An air valve steers a double-acting actuator. One sliding piece inside it sends the supply to either of two outlets.

- **Bore:** 12 mm, 68 mm long. From its middle, chambers at −22, −11, 0, 11 and 22 mm serve exhaust, outlet A, supply, outlet B and exhaust. Each opens 3.6 mm either side of its middle, on 14° ramps up to 13.8 mm. Ways are 5.5 mm.
- **Switching:** at rest, supply feeds B and A exhausts. Moving 6 mm toward − swaps them. Supply must never reach an exhaust on the way.
- **Seals:** O-rings 9 x 1.5.
- **+ end:** a flat 24 mm pilot piston, at +40 at rest and +34 when stopped, pushes with up to 362 N (0.8 MPa × 452 mm²).
- **− end:** a sealed cover at −34, recessed 0.5 mm. Supply air must always press here, helped by a 6.2 mm spring that works down to 13.5 mm.
- **Life:** 10,000 cycles at 6 to 8 bar.
- **Quantity:** 5,000 a year.

Everything but one cross hole lies round one axis, so the spool is turned from 6061-T6 bar. A centre hole in the nose takes the tailstock.

Each outlet has two rings, 7 mm apart. On its 9.3 mm groove root a free ring is about 12.3 mm across, so it touches the ramps until 3 mm from the chamber's middle. That window is 6 mm, so one ring shuts 1 mm of travel before the other opens. The grooves squeeze the cord by only 10%, which keeps friction low.

Between the rings the spool is necked to 8.5 mm. This leaves 56 mm² for air, against 24 mm² in a 5.5 mm way.

A 6.5 x 13 mm pocket holds the spring. From it a 3 mm bore runs to a 2 mm cross hole in the neck that always faces the supply, so the rear end gets 0.6 × 113 = 68 N at 6 bar. The pocket leaves 1 mm of wall in the neck. If the spool jams, that carries 362 / 23.6 = 15 MPa.

The part in CadQuery (millimetres):

```python
"""Spool."""

from math import radians, tan
import cadquery as cq

CENTRE_DEPTH = 2
EASY_GLAND = 2.7
GUIDED = 0.3
BLOCK_L = 68
SPOOL_BORE = 12
SPOOL_STROKE = 6
SPOOL_NECK = 8.5
CHAMBER_PITCH = 11
CHAMBERS_X = [k * CHAMBER_PITCH for k in range(-2, 3)]
OUTLETS_X = CHAMBERS_X[1::2]
SPOOL_ENDS, SPOOL_NOSE, SPRING_POCKET = (SPOOL_STROKE - BLOCK_L / 2, BLOCK_L / 2), 8, (6.5, 13)
SEAL_PAIR, END_SEAL, SPOOL_GLAND_W, SPOOL_LAND = 7, 29.3, 1.6, 3.2  # two rings an outlet: one shuts before the other opens
SPOOL_SEALS = [SPOOL_STROKE / 2 + x for x in (-END_SEAL, *[x + s * SEAL_PAIR / 2 for x in OUTLETS_X for s in (-1, 1)], END_SEAL)]
RETURN_D = 3
RETURN_X = -1
SPOOL_GROOVES = [(SPOOL_BORE - EASY_GLAND, x - SPOOL_GLAND_W / 2, SPOOL_GLAND_W) for x in SPOOL_SEALS]
SPOOL_NECKS = [(SPOOL_NECK, a + SPOOL_LAND / 2, b - a - SPOOL_LAND) for a, b in zip(SPOOL_SEALS, SPOOL_SEALS[1:])]


def bore(d, depth):
    return cq.Workplane("XY", origin=(0, 0, SPOOL_ENDS[0])).circle(d / 2).extrude(depth)


def centre_hole(z):
    return (
        cq.Workplane("XZ")
        .polyline([(0, z - CENTRE_DEPTH), (CENTRE_DEPTH * tan(radians(30)), z), (0, z)])
        .close()
        .revolve(360, (0, 0), (0, 1))
    )


def turned(outline, grooves=()):
    """A round piece along Z from (diameter, z) points, less grooves (root, start, width)."""
    points = [(0, outline[0][1]), *[(d / 2, z) for d, z in outline], (0, outline[-1][1])]
    body = cq.Workplane("XZ").polyline(points).close().revolve(360, (0, 0), (0, 1))
    for root, z, width in grooves:
        ring = cq.Workplane("XY", origin=(0, 0, z)).circle(root).circle(root / 2).extrude(width)
        body = body.cut(ring)
    return body


def spool_outline():
    (rear, front), d = SPOOL_ENDS, SPOOL_BORE - GUIDED
    return [(d, rear), (d, front), (SPOOL_NOSE, front), (SPOOL_NOSE, front + SPOOL_STROKE - 0.5), (SPOOL_NOSE - 1, front + SPOOL_STROKE)]


cross_hole = cq.Workplane("YZ", origin=(0, 0, RETURN_X)).circle(RETURN_D / 3).extrude(SPOOL_BORE, both=True)

result = (
    turned(spool_outline(), SPOOL_GROOVES + SPOOL_NECKS)
    .cut(bore(*SPRING_POCKET))
    .cut(bore(RETURN_D, RETURN_X + RETURN_D / 2 - SPOOL_ENDS[0]))
    .cut(cross_hole)
    .cut(centre_hole(SPOOL_ENDS[1] + SPOOL_STROKE))
)
```
